- Corner upright of a cargo bed's end frame, used at two diagonally opposite corners. Heights are from its foot, at the bed's underside.
- The bed's 30 mm square tubes join it from 0 to 30. Two cross rails join at 185 and 295.
- At the top, a 30 mm square tube goes on, leaning 30 degrees inward; the outer corner of that joint is at 320.
- A folding side's 8 mm latch bolt enters from the cargo end at 271. A switch 8 mm wide stands inside the post, from 237.5 to 265.5. The catch plate over them has 4 mm rivets at 283 and 295.
- At the rear corner, a sensor plate has a 4 mm rivet in the end-facing wall at 58, 1 mm outward of the wall's middle. The sensor's 3 mm lead leaves toward the bed's middle at 50, through a grommet for a 7 mm hole.
- Load: 360 N along the robot, at 465.
- Outdoors; 400 a year.

The post is a bending member that also has to swallow a bolt, a switch and their leads, so it is hollow: S235 box tube, 30 x 30 x 2 mm, sawn, slotted and drilled before welding.

At the bed's top the load gives 360 x 435 = 157 N m and about 85 MPa. The latch opening takes out part of one wall, but it sits high up, where the moment is about half; there the stress is near 60 MPa.

One slot serves both bolt and switch. It is 11 mm wide and 42 long, from 234.5 to 276.5, in the wall that faces the folding side. The top is mitred at 15 degrees, half the lean, so that both tubes present the same outline to the weld.

The lead's 7 mm hole sits 7.5 mm off the wall's middle, toward the cargo. The catch plate's rivet holes are drilled in both the end-facing wall and the one opposite.

The model, in build123d:

```python
"""Right post. x runs up it from the middle of its length, so that its foot is at x = -158; y points to the robot's end, and z away from the bed's middle.
BED_Z is the foot's height above the ground."""

import math
from build123d import *

RIVET_HOLE = 4.1
TUBE = 30
TUBE_WALL = 2
BED_X = 415
BED_Z = 480
SHOULDER_Z = 800
LEAN = 30
LEAD_ASIDE = 7.5
LEAD_DRILL = 7
SIDE_H = 230
SIDE_Z = 514
LATCH_Z = 7
KEEPER_RIVET_Z = (763, 775)
POST_SLOT = (11, 31)
BOLT_Z = SIDE_Z + SIDE_H + LATCH_Z
PROBE_AT = (45, 44)
PROBE_RIVETS = ((12, 52), (53, 10))
REAR_PROBE_CORNER = (413, 486)


def tan(angle):
    return math.tan(math.radians(angle))


X, Y, Z = Vector(1, 0, 0), Vector(0, 1, 0), Vector(0, 0, 1)


def tube(length, size=(TUBE, TUBE), wall=TUBE_WALL, mitres=(0, 0), holes=(), corner=1.5):
    """A box tube along x, length on its axis; corner: its outer radius, in walls. Mitres leave the top longer. holes: (x, wall's normal, d) or (x, normal, d, off the wall's middle)."""
    with BuildPart() as part:
        with BuildSketch(Plane.YZ):
            RectangleRounded(*size, corner * wall)
            RectangleRounded(size[0] - 2 * wall, size[1] - 2 * wall, (corner - 1) * wall, mode=Mode.SUBTRACT)
        extrude(amount=length / 2 + size[1], both=True)
        for end, mitre in zip((-1, 1), mitres):
            split(bisect_by=Plane((end * length / 2, 0, 0), z_dir=(-end, 0, tan(mitre))))
        for x, normal, d, *off in holes:
            with BuildSketch(Plane(X * x + (Y if normal.Z else Z) * sum(off), z_dir=normal)):
                Circle(d / 2)
            extrude(amount=max(size), mode=Mode.SUBTRACT)
    return part.part


POST_LENGTH = SHOULDER_Z - BED_Z - TUBE / 2 * tan(LEAN / 2)
POST_SLOT_X = BOLT_Z - POST_SLOT[1] / 2 - BED_Z - POST_LENGTH / 2  # from the post's middle
outer = Y

middle = BED_Z + POST_LENGTH / 2
probe = (REAR_PROBE_CORNER[1] + PROBE_RIVETS[0][1] - middle, outer, RIVET_HOLE, REAR_PROBE_CORNER[0] - PROBE_RIVETS[0][0] - BED_X + TUBE / 2)
lead = (REAR_PROBE_CORNER[1] + PROBE_AT[1] - middle, -Z, LEAD_DRILL, -outer.Y * LEAD_ASIDE)
with BuildPart() as part:
    add(tube(POST_LENGTH, mitres=(0, LEAN / 2), holes=[probe, lead, *[(z - middle, wall, RIVET_HOLE) for z in KEEPER_RIVET_Z for wall in (-Y, Y)]]))
    with BuildSketch(Plane((POST_SLOT_X, 0, 0), x_dir=X, z_dir=-outer)):
        SlotCenterToCenter(POST_SLOT[1], POST_SLOT[0])
    extrude(amount=TUBE, mode=Mode.SUBTRACT)

result = part.part
```
